Each shelf carrier of a vertical carousel is an open tray, 2.9 m long. This part closes its rear, so that boxes can't slide out into the machine.

Heights are measured from the top of the carrier's floor, lengths from its middle:

- Floor frame: its flat rear face runs from −27 to +8 mm.
- End walls: each has a flange, flush with that rear face, from 1,425 to 1,455 mm; its last 10 mm are the rounded corner, and it ends at +282 mm. The walls rise to +292 mm, where a second flange turns inward, also from 1,455 to 1,425 mm.
- An optional shelf inside is screwed on from behind with ST4.8 screws, at ±1,000 mm and +163 mm.

What it must do:

- Withstand a box pushed against it by hand; the stored weight rests on the floor.
- Keep a straight upper edge over the whole length.
- Stay thin and light: neighbouring carriers pass closely behind, and every kilogram travels with the loop.
- 7,200 a year.

With no weight to carry, the back can be as thin as handling allows: 1 mm DC01. The upper edge is the weak place, 2.8 m long and otherwise free, so it is turned forward by 20 mm with an inside radius of 5. That stiffens it and gives it a rounded top. But the return's own cut edge faces forward, toward hands that reach in, and left as cut it would be sharp, so both its corners are rounded by 0.3 mm.

The sheet is 319 mm high, from the lowest flat part of the floor frame up to the top of the end walls. It lies against the outside of the frame, so it takes no depth from the boxes. Its lower edge is stitch-welded to the frame, so that a push can't part them. The folded part is 2,844 mm long and ends 3 mm short of the end walls' flanges. Below the fold, ears widen the sheet to 2,890 mm and lap these flanges by 20 mm, where they are spot-welded.

Two 5.5 mm holes take the optional shelf's screws. The blank is laser-cut, and the return's front edge is rounded while the blank is still flat. At 7,200 a year a simple wiping die pays for the one long fold.

The model, in OpenSCAD:

```openscad
/* Carrier back. x runs along the carrier from its middle, y to the rear from the floor frame's rear face, and z up from the carrier's pivot, 204 mm above the top of its floor. */

$fn = 96;

LONG_BEND = 5;
CARRIER_HALF = 1455;
CARRIER_TOP = 88;
CARRIER_FLOOR = -204;
DECK_H = 34;
END_T = 5;
END_FLANGE = 30;
BEAM_T = 2;
BACK_T = 1;
BACK_RETURN = 20;
EDGE_R = 0.3;  // on the return's front edge, which hands can reach
CARRIER_BOTTOM = CARRIER_FLOOR - DECK_H;
INSIDE_HALF = CARRIER_HALF - END_T;
SHELF_Z = 180;
SHELF_SCREW_X = 1000;
SHELF_SCREW_DOWN = 17;
CLEAR = 5.5;

low = CARRIER_BOTTOM + BEAM_T + LONG_BEND;
eps = 0.01;

// Points of a quarter-circle or other arc about c, from angle a to angle b.
function arc(c, r, a, b, n = $fn / 4) =
    [for (i = [0:n]) let (w = a + (b - a) * i / n) c + r * [cos(w), sin(w)]];

// The section of the sheet, y across and z up.
module section() {
    bend = [-LONG_BEND, CARRIER_TOP - BACK_T - LONG_BEND];
    edge_y = -BACK_RETURN + EDGE_R;
    polygon(concat(
        [[BACK_T, low]],
        arc(bend, LONG_BEND + BACK_T, 0, 90),
        arc([edge_y, CARRIER_TOP - EDGE_R], EDGE_R, 90, 180),
        arc([edge_y, CARRIER_TOP - BACK_T + EDGE_R], EDGE_R, 180, 270),
        arc(bend, LONG_BEND, 90, 0),
        [[0, low]]
    ));
}

difference() {
    union() {
        rotate([90, 0, 90])
            linear_extrude(2 * (CARRIER_HALF - END_FLANGE - 3), center = true)
                section();
        // ears lap the ends' flanges
        translate([-(INSIDE_HALF - END_T), 0, low])
            cube([2 * (INSIDE_HALF - END_T), BACK_T, CARRIER_TOP - low - 2 * LONG_BEND]);
    }
    for (x = [-SHELF_SCREW_X, SHELF_SCREW_X])
        translate([x, -eps, CARRIER_FLOOR + SHELF_Z - SHELF_SCREW_DOWN])
            rotate([-90, 0, 0])
                cylinder(d = CLEAR, h = BACK_T + 2 * eps);
}
```
